Two identical jaws close round a KF-16 vacuum joint and wedge its flanges together. Design the jaw. Distances are from the pipe's axis.

- Flanges: rims 30 mm across, backs sloping 15°. Over the rims they measure 11 mm at first, 9.9 mm when home. Tube 20 mm; an outer ring of 33 x 7 mm may be fitted.
- Hinge: grooved pin 3 x 16 mm, 25.5 mm to one side. A link 2.5 mm thick, with ends of 5 mm radius, turns on it and holds the two jaws' pins 13 mm apart.
- Closing side, 24.5 mm out: each jaw must serve both ends of an M5 bolt. One end is a head, 7 mm round, 8 mm long and 5.6 across flats, centred on a second 3 x 16 mm pin; the other swings in from outside under a loose 12 x 1 mm washer.
- Bolt pull: 1 kN in use, 2 kN without breaking.
- Tight jaws must not touch.
- -20 to 150 °C; 100,000 a year.

At 100,000 a year the groove has to come finished from the die, so this is an A380 die casting. Zinc would creep at 150 °C.

The groove is 9.8 mm wide at diameter 30, slightly under the home size, so it keeps pressing. Its flanks bear over 80 degrees and then ramp back 0.6 mm, because the free stack is 1.2 mm wider than the groove. The arch's centre lies 1.2 mm past the split face. That keeps tight jaws apart and lets the groove leave the die without slides.

One end has a 2.9 mm slot for the link, the other a 6.4 mm fork that takes either bolt head or shank. Lips 2 mm high hold the washer on its seat. Both 3 mm pin holes are drilled through.

The ring is 42 mm across, with 4 mm of metal behind the groove. At 1 kN I estimate 130 to 140 MPa in its back, against 160 at yield; the groove's lips yield locally.

The model, in FreeCAD:

```python
"""Clamp half: split face on y = 0, middle of the groove on z = 0. The pipe's axis is not the origin: it runs along z at y = -TAKE_UP."""

import math

import FreeCAD as App
import Part
from FreeCAD import Vector

FLANGE_D = 30
FLANK_ANGLE = 15
GROOVE_W = 9.8  # +/- 0.1 at the flanges' outside diameter, formed in one half of the die
ROOT_D, ROOT_R = FLANGE_D + 4, 2  # clears an outer centring ring
BORE_D = 23
PAD_ANGLE = 80  # the flanks bear over this arc
RELIEF, RAMP_ANGLE = 0.6, 8  # beyond it they ramp back, to pass over flanges whose O-ring is not yet squeezed
LEAD_L, LEAD_W = 1.2, 0.7  # radial and axial lead-in of the pads, which rights a clamp that is put on askew
RING_D, THICK = 42, 16.5
TAKE_UP = 1.2  # the arch's centre lies past the split face, so that the lugs stay apart on a made joint
ARCH = Vector(0, -TAKE_UP, 0)
LUG_X, BOLT_X, HINGE_X = -31, -24.5, 25.5
LUG_H = 11.5
PIN_Y = EAR_R = LUG_H / 2
HOLE_D = 3
LIP_L, LIP_H, LIP_ANGLE, LIP_R = 4.5, 2, 10, 0.3
SEAT_D, SEAT_SLIDE = 12.6, 2  # the washer slides toward the arch as the lugs gape
BLEND_R, MOUTH_R, EDGE_R, SPLIT_R = 6, 1, 1, 0.3
FLOOR_X = 19  # floors of the fork and the slot, each side of the bore
FORK_W, SLOT_W = 6.4, 2.9  # at the split face
FORK_R = 1
DRAFT, CORE_DRAFT = 1, 2
Z = Vector(0, 0, 1)


def slope(angle):
    return math.tan(math.radians(angle))


def flank(r):
    """Half the groove's width between the pads, at radius r."""
    return GROOVE_W / 2 + (FLANGE_D / 2 - r) * slope(FLANK_ANGLE)


def radial(angle, r, z):
    """A point in the plane through the arch's axis, so many degrees from the crown."""
    a = math.radians(angle)
    return ARCH + Vector(-r * math.sin(a), r * math.cos(a), z)


def both_sides(points):
    return [(r, -z) for r, z in points] + points[::-1]


def closed_wire(start, *steps):
    """Lines from point to point; a pair of points is an arc through the first to the second."""
    edges, last = [], start
    for step in steps:
        if isinstance(step, tuple):
            edges.append(Part.Arc(last, step[0], step[1]).toShape())
            last = step[1]
        else:
            edges.append(Part.LineSegment(last, step).toShape())
            last = step
    if not last.isEqual(start, 1e-7):
        edges.append(Part.LineSegment(last, start).toShape())
    return Part.Wire(edges)


def halfway(center, a, b):
    """The middle of the arc from a to b."""
    d = (a - center) + (b - center)
    return center + d * ((a - center).Length / d.Length)


def ring_round(ring_r, r, y):
    """The round between level y and a ring about the arch's axis: its points on the level, halfway and on the ring."""
    center = Vector(math.sqrt((ring_r + r) ** 2 - (y + r + TAKE_UP) ** 2), y + r, 0)
    foot = Vector(center.x, y, 0)
    end = ARCH + (center - ARCH) * (ring_r / (ring_r + r))
    return foot, halfway(center, foot, end), end


def flip(p):
    return Vector(-p.x, p.y, p.z)


def extrude_both(wire):
    return Part.Face(wire).extrude(Z * (2 * THICK)).translated(Z * -THICK)


def groove_section(angle, setback):
    turn = math.radians((90 - FLANK_ANGLE) / 2)
    r = BORE_D / 2 - 1
    root_r = ROOT_D / 2 - ROOT_R
    root_z = flank(ROOT_D / 2) + setback - ROOT_R * math.tan(turn)
    points = [(r, flank(r) + setback)]
    points += [(root_r + ROOT_R * math.cos(k * turn), root_z + ROOT_R * math.sin(k * turn)) for k in (2, 1, 0)]
    p = [radial(angle, r, z) for r, z in both_sides(points)]
    return closed_wire(p[0], p[1], (p[2], p[3]), p[4], (p[5], p[6]), p[7])


def underside():
    """All that lies under the split face, the bore and the ear's inner quarter."""
    reach = 2 * RING_D
    foot, middle, end = ring_round(BORE_D / 2, MOUTH_R, 0)
    pin, low, out = Vector(HINGE_X, PIN_Y, 0), Vector(HINGE_X, 0, 0), Vector(HINGE_X + EAR_R, PIN_Y, 0)
    return extrude_both(closed_wire(
        Vector(-reach, 0, 0),
        Vector(-reach, -reach, 0),
        Vector(reach, -reach, 0),
        Vector(reach, PIN_Y, 0),
        out,
        (halfway(pin, out, low), low),
        foot,
        (middle, end),
        (ARCH + Vector(0, BORE_D / 2, 0), flip(end)),
        (flip(middle), flip(foot)),
    ))


def fork_wire(y, grow):
    x, z, r = -FLOOR_X - FORK_R, FORK_W / 2 - FORK_R, FORK_R + grow
    q = r * math.sqrt(0.5)
    return closed_wire(
        Vector(-2 * FLOOR_X, y, -z - r),
        Vector(x, y, -z - r),
        (Vector(x + q, y, -z - q), Vector(x + r, y, -z)),
        Vector(x + r, y, z),
        (Vector(x + q, y, z + q), Vector(x, y, z + r)),
        Vector(-2 * FLOOR_X, y, z + r),
    )


def slot_wire(x1, x2, r, y):
    """A slot at height y, with its ends' centres at x1 and x2."""
    start = Vector(x1, y, -r)
    return closed_wire(
        start,
        Vector(x2, y, -r),
        (Vector(x2 + r, y, 0), Vector(x2, y, r)),
        Vector(x1, y, r),
        (Vector(x1 - r, y, 0), start),
    )


drilled = True

ear, top, lip_root = HINGE_X + EAR_R, LUG_H + LIP_H, LUG_X + LIP_L + LIP_H * slope(LIP_ANGLE)

# ear, lug with its lip, and arch
foot, middle, end = ring_round(RING_D / 2, BLEND_R, LUG_H)
ear_side, ear_top = Vector(ear, PIN_Y, 0), Vector(HINGE_X, LUG_H, 0)
half = extrude_both(closed_wire(
    Vector(LUG_X, 0, 0),
    Vector(ear, 0, 0),
    ear_side,
    (halfway(Vector(HINGE_X, PIN_Y, 0), ear_side, ear_top), ear_top),
    foot,
    (middle, end),
    (ARCH + Vector(0, RING_D / 2, 0), flip(end)),
    (flip(middle), flip(foot)),
    Vector(lip_root, LUG_H, 0),
    Vector(LUG_X + LIP_L, top, 0),
    Vector(LUG_X + top * slope(DRAFT), top, 0),
))

# the sides lean in from the split face, and are rounded along the back and the lip
low_z, high_z = THICK / 2, THICK / 2 - RING_D / 2 * slope(DRAFT)
sides = Part.Face(closed_wire(
    Vector(-RING_D, 0, -low_z),
    Vector(-RING_D, 0, low_z),
    Vector(-RING_D, RING_D / 2, high_z),
    Vector(-RING_D, RING_D / 2, -high_z),
)).extrude(Vector(2 * RING_D, 0, 0))
half = half.common(sides)
half = half.makeFillet(EDGE_R, sorted(half.Edges, key=lambda e: e.CenterOfMass.y)[-2:])
half = half.makeFillet(LIP_R, [e for e in half.Edges
                               if e.CenterOfMass.x < lip_root - 0.01 and abs(e.CenterOfMass.z) > 1])

# split face and bore, with a small round along both sides
half = half.cut(underside()).removeSplitter()
mouth_x = ring_round(BORE_D / 2, MOUTH_R, 0)[0].x
rims = []
for e in half.Edges:
    c = e.CenterOfMass
    if abs(c.z) < 1:
        continue
    in_bore = abs(c.x) < mouth_x and c.y < BORE_D / 2
    under_ear = c.y < PIN_Y and all(
        abs(math.hypot(v.X - HINGE_X, v.Y - PIN_Y) - EAR_R) < 0.01 for v in e.Vertexes)
    if in_bore or under_ear:
        rims.append(e)
half = half.makeFillet(SPLIT_R, rims)

# groove: pads in the middle, which ease off into the relief at both ends
pad_end, ramp_end = PAD_ANGLE / 2, PAD_ANGLE / 2 + RAMP_ANGLE
half = half.cut(Part.Face(groove_section(-pad_end, 0)).revolve(ARCH, Z, PAD_ANGLE))
half = half.cut(Part.Face(groove_section(ramp_end, RELIEF)).revolve(ARCH, Z, 360 - 2 * ramp_end))
for side in (-1, 1):
    half = half.cut(Part.makeLoft([groove_section(side * (pad_end + t * RAMP_ANGLE), RELIEF * t * t * (3 - 2 * t))
                                   for t in (0, 1 / 3, 2 / 3, 1)], True))

# lead-in along the pads' edges
lead = both_sides([(r, flank(r) + out) for r, out in ((BORE_D / 2 - LEAD_L, 2 * LEAD_W), (BORE_D / 2 + LEAD_L, 0))])
half = half.cut(Part.Face(closed_wire(*[radial(180, r, z) for r, z in lead])).revolve(ARCH, Z, 360))

# fork for the bolt, slot for the link
grow = top * slope(CORE_DRAFT)
half = half.cut(Part.makeLoft([fork_wire(0, 0), fork_wire(top, grow)], True, True))
x1, x2 = FLOOR_X + SLOT_W / 2, 2 * FLOOR_X - SLOT_W / 2
half = half.cut(Part.makeLoft([slot_wire(x1, x2, SLOT_W / 2, 0),
                               slot_wire(x1, x2, SLOT_W / 2 + grow, top)], True, True))

# the washer's seat, behind the lips
half = half.cut(Part.makeLoft([
    slot_wire(BOLT_X, BOLT_X + SEAT_SLIDE, SEAT_D / 2, LUG_H),
    slot_wire(BOLT_X, BOLT_X + SEAT_SLIDE, SEAT_D / 2 + LIP_H * slope(LIP_ANGLE), top),
], True, True))

if drilled:
    for x in (HINGE_X, BOLT_X):
        half = half.cut(Part.makeCylinder(HOLE_D / 2, 2 * THICK, Vector(x, PIN_Y, -THICK)))

result = half.removeSplitter()
Part.show(result)
```
